Two lead-acid batteries ride in a drawer low at the robot's front, and one person has to be able to change them. Design the tray that holds them.

Each battery is 173 wide, 306 long, 225 high and 28 kg, and may be 2 mm over or under. They stand side by side, long side fore and aft. The tray runs on two slides, 54 high and 326 long, which pull out 300. The slides' inner faces are 482 apart, with their mid-height 47 above the tray's underside. They start 4 behind the tray's front and take 4.8 mm rivets 30, 160 and 290 from their front ends. Both slides are the same, one turned over, so seen from the front the rivets lie 8 below mid-height on the left and 8 above it on the right. A strap over the batteries is anchored in the tray at their mid-length, 198 either side of centre. A removable front panel covers the tray's front, on two M8 bolts 185 either side of centre and 64 above the tray's underside, and with it off the batteries must slide out forwards.

Under the tray there is 6 mm of room. Spilt feed and damp get in. We build 60 a year.

Start with the floor. Two batteries weigh 550 N and the slides hold only the sides, 482 mm apart. A bare 2 mm floor would see about 200 MPa in bending, which is the yield of stainless 304. In 4 mm it sees about 50 MPa and sags about 3 mm, half of the room under it, even with no help from the walls. So the tray is a pan, folded from one laser-cut 4 mm sheet.

The walls are 90 mm high, which covers the slides. At the front, a notch 352 mm wide goes right down through the floor's bend, so with the front panel off the batteries slide straight out. Two cases 2 mm oversize take 350 of it. A 30 mm sill across the notch would let 2 mm sheet do, but it would stand 28 mm above the floor inside, and one person would have to lift 28 kg over it. The thicker sheet adds about 4 kg to the tray instead, which nobody has to lift to change a battery. The front panel keeps the batteries from moving forwards.

From the front panel to the rear wall there are 312 mm, so a case 2 mm oversize has 4 mm of play. That is also the inner radius of the rear bend, so against the panel the case still stands flat.

Each side has three rivet holes for its slide. With the slide's own 2 mm, the rivets grip 6 mm. Two 9 mm holes beside the notch take the front panel's M8 bolts, and two M5 clinch nuts in the floor hold the strap.

The model, in FreeCAD:

```python
"""Battery tray, drawn where it sits in the robot: x = 0 is its centre, y runs to the rear and z up. Its front is at y = 277 and its underside at z = -172."""

import FreeCAD as App
import Part
from FreeCAD import Vector

SHEET = 2
RIVET_HOLE = 4.9
CLINCH_HOLE = 6.4
CLEAR = {3: 3.4, 4: 4.5, 5: 5.5, 6: 6.6, 8: 9, 10: 11, 12: 13, 16: 16.5}
FOOT_FRONT = 275
DRAWER_BOLT_X = 185
DRAWER_BOLT_Z = -108
TRAY_HALF, TRAY_FLOOR, TRAY_TOP, TRAY_REAR = 241, -172, -82, 593
TRAY_SHEET = 4  # the front has no sill, so the floor carries the batteries by itself
SLIDE_Z = -125
SLIDE_FRONT = 281
SLIDE_RIVETS = (30, 160, 290)
BATTERY, BATTERY_Y = (173, 306, 225), (FOOT_FRONT + SHEET + TRAY_REAR) / 2  # BCI group 27
STRAP_SCREW_X = 198
RIGHT = Vector(1, 0, 0)
FRONT = Vector(0, -1, 0)
UP = Vector(0, 0, 1)
SIDES = (-1, 1)


def holes(shape, d, places, out, reach=10):
    """The shape with a hole along out at each of the places."""
    return shape.cut([Part.makeCylinder(d / 2, 2 * reach, p - out * reach, out) for p in places])


def pan(corners, rise, gap, t):
    """A rectangular flat with walls folded up from all its edges, outside sizes. The corners run anticlockwise from the one with the lowest x and y."""
    radius = 2 * t  # outside the bend
    size = corners[2] - corners[0]
    flat = Part.makeBox(size.x - 2 * radius, size.y - 2 * radius, t, corners[0] + Vector(radius, radius, 0))
    solids = []
    for k in range(4):
        a, b = corners[k], corners[(k + 1) % 4]
        way = (b - a).normalize()
        into = UP.cross(way)

        # wall, from the top of the bend
        low_a, low_b = a + way * gap + UP * radius, b - way * gap + UP * radius
        up = UP * (rise - radius)
        wall = Part.Face(Part.makePolygon([low_a, low_a + up, low_b + up, low_b, low_a]))
        solids.append(wall.extrude(into * t))

        # bend, as long as the flat's edge
        start, end = a + (way + into) * radius, b + (into - way) * radius
        section = Part.Face(Part.makePolygon([start, end, end + UP * t, start + UP * t, start]))
        solids.append(section.revolve(start + UP * radius, way * -1, 90))
    return flat.multiFuse(solids).removeSplitter()


SLIDE_RIVETS_IN = [Vector(side * (TRAY_HALF - SHEET), SLIDE_FRONT + y, SLIDE_Z + side * 8) for side in SIDES for y in SLIDE_RIVETS]
DRAWER_BOLTS = [Vector(side * DRAWER_BOLT_X, FOOT_FRONT, DRAWER_BOLT_Z) for side in SIDES]
STRAP_SCREWS = [Vector(side * STRAP_SCREW_X, BATTERY_Y, TRAY_FLOOR + 2 * SHEET) for side in SIDES]

front = FOOT_FRONT + SHEET
corners = [
    Vector(-TRAY_HALF, front, TRAY_FLOOR),
    Vector(TRAY_HALF, front, TRAY_FLOOR),
    Vector(TRAY_HALF, TRAY_REAR, TRAY_FLOOR),
    Vector(-TRAY_HALF, TRAY_REAR, TRAY_FLOOR),
]
tray = pan(corners, TRAY_TOP - TRAY_FLOOR, gap=TRAY_SHEET + 0.3, t=TRAY_SHEET)

# through the bend too: with the drawer's front off, the batteries slide straight out
opening = 2 * BATTERY[0] + 6
tray = tray.cut(Part.makeBox(opening, 20, TRAY_TOP - TRAY_FLOOR, Vector(-opening / 2, front - 10, TRAY_FLOOR)))

tray = holes(tray, RIVET_HOLE, SLIDE_RIVETS_IN, RIGHT)
tray = holes(tray, CLEAR[8], DRAWER_BOLTS, FRONT)
tray = holes(tray, CLINCH_HOLE, STRAP_SCREWS, UP)

result = tray.removeSplitter()
Part.show(result)
```
